Background: through a round opening at the elbow end of a robot's upper arm, fitters reach the joint's bolts and a cable clip. In service the opening must be closed.

Requirements:
- Opening Ø92 in a machined face, flat out to Ø124.
- Six M4 threads on Ø106, evenly spaced, usable to 8.5 mm deep.
- A rubber gasket lies between. It is 0.8 mm thick when pressed, and the lid must press it evenly.
- The lid moves with the arm, so it should be light.
- It is wiped down and meets coolant mist.
- It must not stand past the flat face's edge, where it would catch sleeves.
- 300 a year.

A flat disc is all that a flat face needs, so the lid is laser-cut from 5052 sheet, which resists coolant and is light. It is deburred and painted.

The diameter is 123 mm, 0.5 mm inside the face's edge all round. That covers the gasket and leaves nothing to catch. Six 4.5 mm holes on Ø106 leave 6.25 mm of metal to the rim.

The thickness is 3 mm, for the gasket's sake. The screws are 53 mm apart, and the lid bows outward between them. Bow falls with the cube of thickness, so 2 mm sheet would bow 3.4 times as far and press the rubber less evenly.

With 3 mm of lid and 0.8 mm of gasket, an M4 × 12 screw reaches 8.2 mm into its thread, inside the 8.5 mm available.

CAD program (build123d, mm):

```python
"""Small arm lid."""

import math
from build123d import *

CLEAR = {3: 3.4, 4: 4.5, 5: 5.5, 6: 6.6, 8: 9, 10: 11, 16: 18}  # ISO 273 medium, but for M16, which has 17.5 there
ARM_CHAMFER = 22
HUB3_R = 84
HUB3_WINDOW = 92
ARM_LID_T = 3


def sin(degrees):
    return math.sin(math.radians(degrees))


def cos(degrees):
    return math.cos(math.radians(degrees))


def polar(r, degrees):
    return r * cos(degrees), r * sin(degrees)


def ring(diameter, count, start=0):
    return [polar(diameter / 2, start + 360 * k / count) for k in range(count)]


LID3_SCREWS = ring(HUB3_WINDOW + 14, 6, 30)
LID3_D = 2 * (HUB3_R - ARM_CHAMFER) - 1
diameter = LID3_D
spots = LID3_SCREWS

with BuildPart() as lid:
    with BuildSketch():
        Circle(diameter / 2)
        with Locations(*spots):
            Circle(CLEAR[4] / 2, mode=Mode.SUBTRACT)
    extrude(amount=ARM_LID_T)

result = lid.part
```
